Two floor panels of a foam-insulated freezer meet at a seam on the cabinet's middle line; this part, 1,500 a year, joins them, ties them to the centre post's front skin and keeps liquid foam from escaping. Measured from the seam, from the back of the front skins and from the top of the floor, the panels have holes for 3.2 mm rivets at ±20 mm, 129.2, 449.2 and 769.2 back; their front flanges end 45.2 up, the post skin above has rivet holes at ±33, 59.2 up, and the rear flange stands at 784.6 back. A castor's M8 bolts pass at ±30, 16 and 96 back, into an 80 x 100 mm plate on top that can bear 3.2 kN, and heating cables run up behind the front skin from 43 mm on either side.

An angle does all three jobs, with a little tape: its long leg covers the floor seam, and its short leg climbs behind the front flanges to the post skin. It leaves bare the last 1.2 mm of the seam before the rear flange, and 18 mm at each end of the joint between the front flanges and the 120 mm wide post skin; tape on the outside closes these until the foam has set. It is laser-cut and bent from 0.8 mm galvanised steel, which needs no paint because the foam hides it.

The width is 84 mm. That leaves 1 mm to the heating cable on each side and still supports the whole 80 mm width of the castor plate. The plate presses on it with 3200 N / (80 x 100 mm²) = 0.4 MPa, which thin sheet carries easily in compression.

The short leg is 73.2 mm high, so 14 mm of metal remains above the centres of the post rivets. The long leg ends at 783.4 mm, 1.2 mm before the rear flange, which keeps it out of that flange's bend. Six 3.3 mm holes match the floor panels and two match the post skin; four 9 mm holes let the M8 bolts through with 0.5 mm all round.

The model, in build123d:

```python
"""Floor strip, drawn in its place in the cabinet: the seam is at X = 0, the back of the front skins at Y = 80.8 and the top of the floor at Z = 144.8."""

from build123d import *

DEPTH = 867
FACE = 80
BASE = 144
SKIN = 0.8
REAR = DEPTH - SKIN  # the flanges that the back is riveted on
MID = 1000
OPEN_H = 1540
BREAKER_W = 40
REACH = OPEN_H / 2 + BREAKER_W
RIVET_HOLE = 3.3
STRIP_W = 84
STRIP_LAP = 28
POST_RIVETS = [(x, FACE, MID + k * (REACH - STRIP_LAP / 2)) for k in (-1, 1) for x in (-33, 33)]
SEAM_RIVETS = [(x, y) for x in (-20, 20) for y in (210, 530, 850)]
CASTOR_HOLES = (80, 60)
PAD_L = 100
NUT_BAR_T = 6
CASTOR_X, CASTOR_FRONT, WHEELBASE = 660, FACE + SKIN + NUT_BAR_T + PAD_L / 2, 660
CASTORS = [(x, CASTOR_FRONT + y) for y in (0, WHEELBASE) for x in (CASTOR_X, -CASTOR_X, 0)][:5]
CASTOR_BOLTS = [(x + i * CASTOR_HOLES[1] / 2, y + j * CASTOR_HOLES[0] / 2) for x, y in CASTORS for i in (-1, 1) for j in (-1, 1)]
SUB = Mode.SUBTRACT
ALONG = {"X": (0, 90, 0), "Y": (-90, 0, 0), "Z": (0, 0, 0)}


def about(middle, size):
    return middle - size / 2, middle + size / 2


def holes(d, places, axis="Z", length=20):
    with Locations(*places):
        Cylinder(d / 2, length, rotation=ALONG[axis], mode=SUB)


def prism(sketch, plane, span, mode=Mode.ADD):
    start, end = sorted(v * sum(plane.z_dir) for v in span)
    extrude(plane.offset(start) * sketch, end - start, dir=plane.z_dir, mode=mode)


def fold(plane, points, t, span, r=None):
    """Sheet t thick, to the left of the points, bent at each of them to the inside radius r."""
    face = [Vector(p) for p in points]
    left = [(b - a).normalized().rotate(Axis.Z, 90) for a, b in zip(face, face[1:])]
    back = [p + (m + n) * t / (1 + m.dot(n)) for p, m, n in zip(face, left[:1] + left, left + left[-1:])]
    with BuildSketch(mode=Mode.PRIVATE) as section:
        Polygon(*face, *back[::-1], align=None)
        for p, q, m, n in zip(face[1:], back[1:], left, left[1:]):
            outer, inner = (p, q) if m.cross(n).Z > 0 else (q, p)
            fillet(section.vertices().sort_by_distance(outer)[0], (r or t) + t)
            fillet(section.vertices().sort_by_distance(inner)[0], r or t)
    prism(section.sketch, plane, span)


def at(places, z, origin=(0, 0, 0)):
    return [Vector(x, y, z) + origin for x, y in places]


def seam_strip(*points):
    """Laps the seam between two halves and the end of the post's skin."""
    fold(Plane.YZ, points, SKIN, about(0, STRIP_W))
    holes(RIVET_HOLE, at(SEAM_RIVETS, points[1][1]))
    holes(RIVET_HOLE, POST_RIVETS, "Y")


with BuildPart() as part:
    seam_strip((FACE + SKIN, MID - REACH + STRIP_LAP), (FACE + SKIN, BASE + SKIN), (REAR - 2, BASE + SKIN))
    holes(9, at(CASTOR_BOLTS, BASE))

result = part.part
```
